- Axle for the idler wheel that returns the toothed belt on each slide of a small robot.
- Heights count from the upper face of the fork's lower leg.
- Lower leg: 3.8 thick, from -3.8 to 0. Upper leg: from 19 to 23.5. Both will be reamed in line to suit the pin.
- Between them, from the bottom: a 1 mm shim, a 5 x 11 x 5 ball bearing, a 6 mm spacer and a second such bearing, up to 17.
- The bearings' inner rings must stay put without a clip; there is no room for a nut.
- Nothing may stand out below the lower leg, which slides 0.2 above a floor. A cover lies at 24.5.
- Belt load: up to 340 N across the pin, shared by both bearings.
- Fitted from above with a hand press.
- 1,200 a year, four to a machine.

A pin that enters from above must grow upward, so it has three diameters: 4 mm in the lower leg, 4.99 through the bearings and 5.97 in the upper leg. All steps face one way, and the part is turned from 303 stainless bar in one chucking.

The 4 mm end is pressed into a 3.97 hole until the shoulder above it meets the leg. That sets the height and holds the pin without a clip. It ends 0.1 mm inside the leg's lower face. The top slips through the upper leg's 6 mm hole, so only one fit is tight.

The upper step lies at 17.2, which keeps the bearings down with 0.2 mm of play and doesn't clamp them. The pin ends at 23.8, under the cover.

With both ends held, 340 N bends it most at the upper bearing: 160 N x 6.75 mm on a 5 mm section is about 88 MPa, modest for this steel.

The model, in build123d:

```python
"""Idler pin. The upper face of the fork's lower leg, here called the tongue, lies at z = 7 (SEAT)."""

from functools import cache
from build123d import *

SEAT = 7
SADDLE_HIGH = 30.5


def outline(*corners):
    """A face through corners (x, y) or (x, y, radius)."""
    with BuildSketch() as face:
        Polygon(*[c[:2] for c in corners], align=None)
        for x, y, radius in (c for c in corners if len(c) == 3):
            fillet(face.vertices().sort_by_distance((x, y, 0))[0], radius)
    return face.sketch


def turned(*profile):
    """A solid of revolution about z through corners (r, z)."""
    revolve(Plane.XZ * outline(*profile), Axis.Z)


BEARING_BORE = 5
BEARING_W = 5
BEARINGS = (8, 19)
TONGUE_LOW = 3.2
PIN_PRESS = 4
PIN_D = BEARING_BORE - 0.01
PIN_GUIDE = 6
PIN_LOW, PIN_STEP, PIN_HIGH, PIN_HEAD = TONGUE_LOW + 0.1, BEARINGS[1] + BEARING_W + 0.2, SADDLE_HIGH + 0.3, PIN_GUIDE - 0.03
PIN_RIM = ((PIN_PRESS / 2 - 0.2, PIN_LOW), (PIN_PRESS / 2, PIN_LOW + 0.4), (PIN_PRESS / 2, SEAT), (PIN_D / 2 - 0.1, SEAT), (PIN_D / 2, SEAT + 0.3), (PIN_D / 2, PIN_STEP),
           (PIN_HEAD / 2 - 0.1, PIN_STEP), (PIN_HEAD / 2, PIN_STEP + 0.5), (PIN_HEAD / 2, PIN_HIGH))


@cache
def make_idler_pin():
    """Slips through the fork's upper leg and the bearings, and is pressed to its shoulder into the tongue, which lies on the press table; its step keeps the bearings down."""
    with BuildPart() as part:
        turned((0, PIN_LOW), *PIN_RIM, (0, PIN_HIGH))
    return part.part


result = make_idler_pin()
```
